The head of our toy bee has two large, shiny black eyes. Each is a separate part that sits in a pocket in the white head.

The pocket is an ellipse of 36.56 x 29.36 mm with a flat floor, which we take as zero. Its sides open outward by 12 degrees. The head's skin lies about 0.9 mm above the floor on average, but the head is curved: the skin is about level with the floor at the eye's front end, some 0.2 mm above it below the eye, and up to about 2 mm above it at the lid over the eye. In the middle of the floor is a hole 3 mm across, open to the hollow head.

The eye should bulge from the head like an insect's, with no visible mark on its face. Children will pick at its edge with their fingernails, and the toy will fall off tables. The same part must fit left and right. At two per toy we need 200,000 a year.

The face must be flawless and black, so the eye is moulded in ABS against a polished cavity.

At the eye's front end the pocket has almost no depth, and a nail could get under an eye that stood on its floor. We therefore ask the head's designer to move the floor, with the wall behind it, 0.6 mm inward. The floor must stay 36.56 x 29.36 mm there: if the sloping sides just ran on, they would leave 36.3 mm, too little for the eye. The eye is drawn for this deeper floor, and heights count from it from here on.

The eye is an elliptical dome of 36.4 x 29.2 mm, which leaves 0.08 mm round it at the pocket's floor, and about 0.48 mm at a height of 1.5 mm, as the pocket's sides open outward. The crown stands 4.7 mm above the floor, or 3.2 mm proud of the skin. The short upright rim is about 1.65 mm high and sits down in the pocket for most of its way round, where a fingernail finds little to lift. At the eye's front end about 1.1 mm of the rim still shows, but its foot lies about half a millimetre below the skin, and the gap beside it is only about 0.2 mm wide, too narrow for a nail to get under. An ellipse is symmetrical, so one mould serves both sides.

Solid plastic 4.7 mm thick would leave sink marks on the shiny face. The dome is therefore hollow, with a wall of about 1.1 mm. Its flat rim leaves a ring of roughly 125 mm² for adhesive.

A gate at the edge would show. The plastic enters at the middle of the hollow side, and the clipped stub has room over the hole in the pocket's floor.

The part in build123d (millimetres):

```python
"""Eye."""

from build123d import *

SNUG = 0.08  # how far the rim leans in at its top, for draft
EYE_HALF, EYE_SUNK, EYE_CROWN, EYE_WALL = (18.2, 14.6), 1.5, 3.2, 1.1  # sunk so deep that the rim's foot is under the skin at the front end too


def eye_dome(wall):
    """The eye's outside or, with a wall, the room under it."""
    r, top = EYE_HALF[1] - wall, EYE_SUNK + EYE_CROWN - wall
    rim = (r - SNUG, EYE_SUNK + 0.15 - 0.7 * wall)
    with BuildPart() as dome:
        with BuildSketch(Plane.XZ):
            with BuildLine():
                Polyline((0, top), (0, -wall), (r, -wall), rim)
                TangentArc((0, top), rim, tangent=(1, 0))
            make_face()
        revolve(axis=Axis.Z)
        scale(by=(EYE_HALF[0] / EYE_HALF[1], 1, 1), about=(0, 0, 0))
    return dome.part


def eye_forms():
    return eye_dome(0), eye_dome(EYE_WALL)


outside, hollow = eye_forms()
with BuildPart() as eye:
    add(outside)
    add(hollow, mode=Mode.SUBTRACT)

result = eye.part
```
